A small block camera has to be carried on the end cap of its watertight housing, so that cap and camera come out together. Datum is the cap's inner floor, on the housing's axis. The floor lies in a round pocket of 68 mm and has two M3 threads, 7.5 mm deep, 12 mm below the axis and 13 mm to each side. A cable comes through a 9.9 mm hole on the axis. The camera's body is 44 mm square and 27 mm deep, a lens of 42 mm diameter stands 12 mm out in front of it, and the whole weighs 110 g; its back stands 6 mm in front of the floor, centred on the axis. Underneath, on its centreline, are two M3 threads, 12 and 21 mm from its back. It is dry inside. Knocks on deck may reach 10 g. Quantity: 20 a year.

Two faces at right angles, one on the cap and one under the camera, ask for a bent bracket. I laser-cut it from 2 mm 5052 sheet, which takes the 3 mm inner radius without cracking, and bend it once.

The camera's underside is 22 mm below the axis, so the flat lies from 22 to 24 mm. It is 33 mm long, from the floor to the front of the camera's body. The foot rises 18 mm and ends 6 mm below the axis, just clear of the cable's hole. At 40 mm wide its lower corners are 31 mm from the axis, inside the pocket's 34.

All four holes are 3.4 mm, whose play lets the camera be squared up. At 10 g the camera pulls with 11 N, about 24 mm from the floor if lens and body are equally dense; the sheet sees 10 MPa.

CAD program (FreeCAD, mm):

```python
"""Short chassis. The origin lies under the front of the camera's body, 33 mm from the cap's floor and 24 mm below the axis; y runs toward the cap, z up."""

import math
import FreeCAD as App
import Part
from FreeCAD import Vector

SIDES = (1, -1)
CLEAR = {3: 3.4, 4: 4.5, 5: 5.5, 6: 6.6, 8: 9}
UP = Vector(0, 0, 1)
SHEET_BEND = 1.5  # inner radius, in thicknesses
CAP_FLOOR = 10
CHASSIS_W, CHASSIS_T, CHASSIS_DROP, CHASSIS_FOOT, CHASSIS_SCREW = 40, 2, 24, 18, (13, -12)
ROUND_MODULE = (27, 12, 16)
MODULE_SCREWS = (12, 21)


def hole(at, along, d, depth):
    return Part.makeCylinder(d / 2, depth + 0.02, at - along * 0.01, along)


def bent_strip(reach, height, thickness):
    """The side view of sheet that runs to y = reach and bends up there."""
    inner = SHEET_BEND * thickness
    outer = inner + thickness
    y, z = reach - outer, outer  # centre of the bend
    c = math.sqrt(0.5)

    def line(a, b):
        return Part.LineSegment(Vector(0, *a), Vector(0, *b)).toShape()

    def bend(r):
        return Part.Arc(Vector(0, y, z - r), Vector(0, y + r * c, z - r * c), Vector(0, y + r, z)).toShape()

    return Part.Face(Part.Wire([
        line((0, 0), (y, 0)),
        bend(outer),
        line((reach, z), (reach, height)),
        line((reach, height), (reach - thickness, height)),
        line((reach - thickness, height), (reach - thickness, z)),
        bend(inner),
        line((y, thickness), (0, thickness)),
        line((0, thickness), (0, 0)),
    ]))


CHASSIS_SCREWS = [(s * CHASSIS_SCREW[0], CHASSIS_SCREW[1]) for s in SIDES]


def chassis_reach(module):
    return module[2] + module[0] - CAP_FLOOR


module = ROUND_MODULE

reach = chassis_reach(module)
side = bent_strip(reach, CHASSIS_FOOT, CHASSIS_T)
bracket = side.translated(Vector(-CHASSIS_W / 2, 0, 0)).extrude(Vector(CHASSIS_W, 0, 0))
holes = [hole(Vector(x, reach, CHASSIS_DROP + y), Vector(0, -1, 0), CLEAR[3], CHASSIS_T) for x, y in CHASSIS_SCREWS]
holes += [hole(Vector(0, module[0] - z, 0), UP, CLEAR[3], CHASSIS_T) for z in MODULE_SCREWS]

result = bracket.cut(holes)
Part.show(result)
```
